- The left end wall of a surface grinder's splash guard. The wheel throws its sparks and dust this way.
- Datum: the middle of the table's top face; x to the right, y to the back, z up.
- Table: ends at x = -475. Its top is a flat rim 20 wide there, and inside the rim lies a tray 21 deep. The rim has M6 threads at x = -465, y = -62 and 62, for thumb screws.
- Long walls: sheets 2 thick, with inner faces at y = -134 and y = 88. They will be cut to follow this part's outline, and welded to its edges.
- Sparks leave level with the work's top, which lies up to 317 above the table.
- At the end of the stroke the wheel's guard comes as near as x = -417.
- The operator takes the whole splash guard off to clean the table.
- Hot grit, oil mist, and hands on the edges. 300 a year.

Sparks come in level, up to 317 high, so the wall stands 358 high. A lip folded 42 inward at the top turns back what climbs the sheet. It ends at x = -482, 65 from the wheel's guard at the stroke's end.

The wall stands at x = -524, outside the table, so that it takes no room from the work. From there the sheet slopes down and in, so grit slides back toward the table, and ends in a flat foot. The foot covers the last 22 mm of the table: it rests on the rim, which is 20 wide, and its toe reaches 2 over the tray. Above the rim, two 7 mm holes take the thumb screws.

It is 222 wide and fits between the long walls, which leaves a corner seam to weld on each side.

One strip of 2 mm DC01 with three bends makes the whole part, so it is laser cut and folded without tooling. The inside radius equals the thickness. The edges are brushed to 0.3 for the hands.

The model, in CadQuery:

```python
"""Left splash end."""

import cadquery as cq

BRUSH_BREAK = 0.3
TABLE_HALF = 475
TABLE_BACK = 90
SPLASH_T, SPLASH_HALF, SPLASH_TOE = 2, 524, TABLE_HALF - 22
SPLASH_FRONT = -136  # the outer face of the front long wall
SPLASH_FOOT = 490
SPLASH_KNEE = 18
SPLASH_HIGH = 358
SPLASH_LIP = 42
SPLASH_SCREW_X, SPLASH_SCREWS = 465, (-62, 62)


def folded(points, t, bend=1):
    """The section of a sheet that lies left of the line through points; bend is the inside radius, in thicknesses."""
    line, r = [cq.Vector(*p) for p in points], bend * t
    normals = [cq.Vector(-(b - a).y, (b - a).x).normalized() for a, b in zip(line, line[1:])]
    near, far = [], []
    for at, before, after in zip(line, normals[:1] + normals, normals + normals[-1:]):
        turn = before.cross(after).z
        other = at + (before + after) * (t / (1 + before.dot(after)))
        radii = (0, 0) if abs(turn) < 1e-9 else (r + t, r) if turn > 0 else (r, r + t)
        near.append((at.x, at.y, radii[0]))
        far.append((other.x, other.y, radii[1]))
    return near + far[::-1]


SPLASH_SPAN = (SPLASH_FRONT + SPLASH_T, TABLE_BACK - SPLASH_T)


def cut_left_splash_end():
    start, end = SPLASH_SPAN
    section = folded(
        [
            (SPLASH_LIP - SPLASH_HALF, SPLASH_HIGH),
            (-SPLASH_HALF, SPLASH_HIGH),
            (-SPLASH_HALF, SPLASH_KNEE),
            (-SPLASH_FOOT, 0),
            (-SPLASH_TOE, 0),
        ],
        SPLASH_T,
    )
    body = (
        cq.Workplane("XZ", origin=(0, end, 0))
        .polyline([(x, z) for x, z, _ in section])
        .close()
        .extrude(end - start)
    )
    for x, z, radius in section:
        if radius:
            corner = cq.selectors.NearestToPointSelector((x, (start + end) / 2, z))
            body = body.edges("|Y").edges(corner).fillet(radius)

    screws = (
        cq.Workplane("XY")
        .pushPoints([(-SPLASH_SCREW_X, y) for y in SPLASH_SCREWS])
        .circle(7 / 2)
        .extrude(SPLASH_T)
    )
    return body.cut(screws)


blank = cut_left_splash_end()
t = SPLASH_T
size = BRUSH_BREAK

# break the long edges of the sheet's cut faces, but not the short ones across its thickness
result = (
    blank.faces()
    .filter(lambda f: f.geomType() == "PLANE" and f.Area() < f.outerWire().Length() * t / 2)
    .edges()
    .filter(lambda e: e.geomType() != "LINE" or e.Length() > 2 * t)
    .chamfer(size)
)
```
